The stripper pushes sixteen disposable tips off a pipette. Datum: first fitting's axis at sole level; x along the row, z up, in mm.

It sits in an opening in the sole, x −35.3 to 75.8 and 13.8 wide, with a half-round end at the low-x side. A bar's underside at z 6 limits it above. It moves 4.2 down.

Fittings stand at 4.5 pitch. Their 2.8 shoulders must be able to pass downward for service; the tips' collars are 3.8 across. Each tip holds with about 3 N, yet the hand lever can give only 40 N, of which return springs take up to 4.

The lever's two arms press at x 33.75, y ±5.9, z 13.7, above the bar, which has windows of 6.3 × 2.2 there. Two steel rods, Ø3, carry the stripper at (2.25, 4) and (65.25, −4); their lower ends are at z 1.8.

Yearly need: 3,000.

Sixteen tips at 3 N need 48 N, more than the lever gives, so they can't all leave together. The slot's lower edge is sunk 0.7 mm above tips 1, 2 and 9 to 12. Ten tips go first with 30 N, and the other six follow.

The slot is 2.9 mm wide: it passes a 2.8 mm shoulder and catches a 3.8 mm collar. The sunk lengths are about 4 mm wide, so a collar enters them.

PBT-GF30 keeps the long plate stiff, and moulding gives slot, steps and posts in one shot. The body is a shallow tray, 110.5 × 13.2 mm, with a 1.8 mm floor and a 1.4 mm rim, which stiffens it without thick sections. Two posts, 5.5 × 1.4 mm, rise through the windows to the lever. Bosses left standing in the tray hold the rods in 2.98 mm holes, a light press fit. Inside corners are rounded by about half a wall.

The part in build123d (millimetres):

```python
"""Stripper. The first fitting's axis is at x = 41, and the sole at z = 0."""

from build123d import *

WALL = 2
COVE = 0.7  # inside corners of the thin mouldings, half their wall
CHANNELS = 16
PITCH = 4.5
FIRST = 41
ROW = [FIRST + PITCH * k for k in range(CHANNELS)]
MIDDLE = (ROW[0] + ROW[-1]) / 2
STRIPPER_HALF, STRIPPER_ENDS, SLOT_ENDS = 6.6, (6, 116.5), (10.2, 112)
SLOT_STEPS = [(28, 47.5), (73, 92.5)]  # sunk lengths, whose tips are pushed off later
BAR_LOW = 6
SLOT = 2.9
EJECT_RODS = [(MIDDLE - 7 * PITCH, 4), (MIDDLE + 7 * PITCH, -4)]
TOWER_HIGH = 21.5
EJECT_ROD_AT = 1.8
EJECT_ROD = (3, TOWER_HIGH - EJECT_ROD_AT, 4.5, 1.5, (2.4, 0.3))  # diameter, length, head's diameter and height, point's diameter and height
POST_HIGH = 13.7
BASE = (Align.CENTER, Align.CENTER, Align.MIN)
LOW = (Align.MIN, Align.MIN)


def span(x0, x1, y0, y1, mode=Mode.ADD):
    with Locations((x0, y0)):
        Rectangle(x1 - x0, y1 - y0, align=LOW, mode=mode)


def stripper_plan(inset=0.0):
    with BuildSketch() as plan:
        span(STRIPPER_ENDS[0] + STRIPPER_HALF, STRIPPER_ENDS[1] - inset, inset - STRIPPER_HALF, STRIPPER_HALF - inset)
        with Locations((STRIPPER_ENDS[0] + STRIPPER_HALF, 0)):
            Circle(STRIPPER_HALF - inset)
    return plan.sketch


def stripper_hollow():
    """It leaves a boss for each rod."""
    with BuildPart() as hollow:
        with BuildSketch(Plane.XY.offset(BAR_LOW)) as plan:
            add(stripper_plan(1.4))
            with Locations(*EJECT_RODS):
                SlotOverall(6.2, 4.8, mode=Mode.SUBTRACT)
            fillet([v for v in plan.vertices() if v.X > SLOT_STEPS[0][0] and abs(v.Y) > SLOT], COVE + 0.2)
        extrude(amount=WALL - BAR_LOW, taper=0.6)
        fillet(hollow.faces().sort_by(Axis.Z)[0].edges(), COVE)
    return hollow.part


face = 0.2
with BuildPart() as stripper:
    extrude(Pos(0, 0, BAR_LOW) * stripper_plan(), face - BAR_LOW, taper=0.6)
    chamfer(stripper.faces().sort_by(Axis.Z)[0].edges(), 0.3)
    add(stripper_hollow(), mode=Mode.SUBTRACT)
    with BuildSketch(Plane.XY.offset(BAR_LOW)):  # posts that the lever presses on
        with Locations((MIDDLE, STRIPPER_HALF - 0.7), (MIDDLE, 0.7 - STRIPPER_HALF)):
            Rectangle(5.5, 1.4)
    extrude(amount=POST_HIGH - BAR_LOW, taper=0.6)
    with Locations(*[(x, y, EJECT_ROD_AT - 0.4) for x, y in EJECT_RODS]):
        Cylinder(EJECT_ROD[0] / 2 - 0.01, BAR_LOW, align=BASE, mode=Mode.SUBTRACT)
    with BuildSketch():
        with Locations((sum(SLOT_ENDS) / 2, 0)):
            SlotOverall(SLOT_ENDS[1] - SLOT_ENDS[0], SLOT)
    extrude(amount=WALL + COVE, mode=Mode.SUBTRACT)
    with BuildSketch():
        for start, end in SLOT_STEPS:
            with Locations(((start + end) / 2, 0)):
                SlotOverall(end - start + 2, 4.3)
    extrude(amount=face + 0.7, taper=10, mode=Mode.SUBTRACT)

result = stripper.part
```
